A worm shaft lies 30 mm above a flat 6 mm base plate. One of these supports stands at each end. Both are the same part, facing each other.

- Each holds a 15 x 32 x 9 mm ball bearing. Its inner side is 39 mm from the worm's middle, and it is put in from the worm's side.
- The worm pushes outward along its axis with up to 1.3 kN, toward either support, and sideways with 0.5 kN.
- At one end a coupling, 20 mm in diameter, starts 1.3 mm beyond the bearing and turns inside the support.
- Screws can only come from below, through the base plate.
- There is 60 mm of height above the plate.
- The worm's wheel, 148.4 mm in diameter, turns beside it, midway between the supports. Its axis stands square to the plate, 85.2 mm from the worm's.
- Greased, indoors; 60 a year.

A block of 40 x 50 x 20 mm, milled from 6061, is stiff enough and cheap to make at this number. At 40 mm wide, its inner corner clears the wheel by 1.8 mm. The 32 mm seat is 9 mm deep and opens toward the worm. Behind it the hole narrows to 26 mm. The 3 mm ledge takes the outward thrust at 1316 N / 273 mm² = 5 MPa, and the eye clears the coupling by 3 mm all round.

The thrust acts 30 mm above the plate and tries to tip the block over its outer edge. The two M5 threads therefore sit 6.5 mm from the inner face, 13.5 mm from that edge. Each screw holds 1316 x 30 / 13.5 / 2 = 1.5 kN, and the sideways push adds about 0.4 kN to one of them. At 28 mm apart, their 12 mm deep holes stay clear of the bearing seat.

CAD program (CadQuery, mm):

```python
"""Worm pillow. The origin lies on the shaft's axis, in the inner face; Y points up from the base plate, and Z toward the worm."""

import cadquery as cq

SEAT_PRESS = 0.01
EDGE = 0.5  # broken edges and lead-ins
WORM_BEARING = (15, 32, 9)
WORM_Z = 36  # height of the shaft above the underside of the base plate
PILLOW, PILLOW_EYE, PILLOW_SCREWS = (40, 50, 20), 26, (28, 6.5)
BASE_T = 6
SIDES = (-1, 1)

pillow = (
    cq.Workplane("XY")
    .box(*PILLOW)
    .translate((0, PILLOW[1] / 2 - (WORM_Z - BASE_T), -PILLOW[2] / 2))
    .faces(">Z")
    .workplane(origin=(0, 0, 0))
    .cboreHole(PILLOW_EYE, WORM_BEARING[1] - SEAT_PRESS, WORM_BEARING[2])
    .faces(">Z")
    .edges("%CIRCLE")
    .chamfer(EDGE)
    .faces("<Y")
    .workplane(origin=(0, BASE_T - WORM_Z, -PILLOW_SCREWS[1]))
    .pushPoints([(s * PILLOW_SCREWS[0] / 2, 0) for s in SIDES])
    .hole(5, 12)  # M5
)

result = pillow
```
